We need the anticlockwise propeller (seen from above) for a four-rotor indoor toy, a million a year.

It goes on a plain 0.8 mm steel motor shaft. Take the top of the motor's collar as datum: the shaft ends 4.1 mm above it, nothing fixed stands higher than the collar, and the packing limits everything to 7.1 mm. The neighbouring motors are 32 mm away and carry propellers of the same diameter.

In hover each rotor lifts 32 mN at about 36,000 rpm. Full speed is 50,000 rpm, and the motor is rated for 0.25 mN m. Customers must be able to pull it off and push on a new one with their fingers. It will hit walls, furniture and hands.

With axes 32 mm apart, a 30 mm diameter leaves 2 mm between tips. Nylon suits the knocks and fills a thin blade, so the propeller is injection moulded in one piece.

The two blades are up to 4.55 mm wide, 0.7 mm thick over most of their span and 0.2 mm at the blunt edges. Their pitch falls from 20 degrees near the hub to 10 at the tip, because the tip moves faster.

At 50,000 rpm a 0.028 g blade with its centre of mass at 8 mm pulls with about 6 N. Over 1.1 mm² at the root that is 5.5 MPa, which is low for nylon.

The hub is 3 mm across and 5.2 mm high. Three flat lands, 0.75 mm across, grip the 0.8 mm shaft and yield into the corners between them, so the push stays light. The hole is 2.8 mm deep. With the shaft bottomed, the hub's underside runs 1.3 mm over the collar and its top is at 6.5 mm. A shallow dimple on top sinks the gate's scar.

The part in build123d (millimetres):

```python
"""Propeller CCW. z = 0 is the hub's underside, 1.3 mm over the top of the motor's collar; +z is up."""

import math
from build123d import *

DRAFT = 1
HUB_D = 3
HUB_H = 5.2
HUB_FLAT = 1.1
HUB_DIMPLE_D, HUB_DIMPLE_H = 0.9, 0.12  # sinks the gate's scar
HUB_BORE, HUB_LANDS, HUB_GRIP = 0.9, 0.75, 2.8  # three flat lands grip the shaft and yield into the corners between them
BLADE_Z, BLADE_DROOP, BLADE_EDGE, BLADE_CAMBER = 3.1, 1.2, 0.2, 0.04
BLADE = [(1.0, 0.9, -0.9, 22, 0.75), (2.6, 1.2, -1.3, 20, 0.7), (4.4, 1.55, -1.85, 17, 0.7), (6.2, 1.85, -2.25, 15, 0.7), (8, 2.05, -2.45, 13, 0.7), (9.8, 2.1, -2.45, 12, 0.7),
         (11.5, 2.0, -2.25, 11, 0.65), (13, 1.7, -1.85, 10, 0.55), (14.1, 1.3, -1.35, 10, 0.45), (14.7, 0.85, -0.85, 10, 0.35), (15, 0.35, -0.35, 10, 0.25)]
ON_BASE = (Align.CENTER, Align.CENTER, Align.MIN)


def rise(height, degrees):
    return height * math.tan(math.radians(degrees))


def camber_line(row, share):
    """The point of a blade's middle surface at that share of the chord, from the trailing edge."""
    radius, lead, trail, pitch, _ = row
    y = trail + (lead - trail) * share
    return Vector(radius, y, BLADE_Z - rise(radius, BLADE_DROOP) + rise(y, pitch) + BLADE_CAMBER * (lead - trail) * (4 * share * (1 - share) - 0.5))


def blade_section(row):
    shares, thickness = (0, 0.5, 1), (BLADE_EDGE, row[4], BLADE_EDGE)
    upper, lower = ([camber_line(row, s) + Vector(0, 0, side * t / 2) for s, t in zip(shares, thickness)] for side in (1, -1))
    return Face(Wire([Edge.make_spline(upper), Edge.make_line(upper[-1], lower[-1]), Edge.make_spline(lower[::-1]), Edge.make_line(lower[0], upper[0])]))


with BuildPart() as blade:
    loft([blade_section(row) for row in BLADE])
dome = HUB_H - HUB_D / 2 + 0.1
with BuildPart() as propeller:
    with BuildSketch(Plane.YZ):
        with BuildLine():
            Polyline((HUB_FLAT / 2, HUB_H), (0, HUB_H), (0, 0), (HUB_D / 2 - rise(dome, DRAFT / 2), 0), (HUB_D / 2, dome))
            TangentArc((HUB_D / 2, dome), (HUB_FLAT / 2, HUB_H), tangent=(-0.02, 1))
        make_face()
    revolve(axis=Axis.Z)
    with PolarLocations(0, 2):
        add(blade.part)
    with BuildSketch():
        Circle(HUB_BORE / 2)
        RegularPolygon(HUB_LANDS / 2, 3, major_radius=False, mode=Mode.INTERSECT)
    extrude(amount=HUB_GRIP, mode=Mode.SUBTRACT)
    Cone(HUB_BORE / 2 + 0.15, HUB_LANDS / 2 - 0.05, 0.4, align=ON_BASE, mode=Mode.SUBTRACT)
    with Locations((0, 0, HUB_H - HUB_DIMPLE_H)):
        Cone(HUB_DIMPLE_D / 2 - HUB_DIMPLE_H, HUB_DIMPLE_D / 2, HUB_DIMPLE_H, align=ON_BASE, mode=Mode.SUBTRACT)

result = propeller.part
```
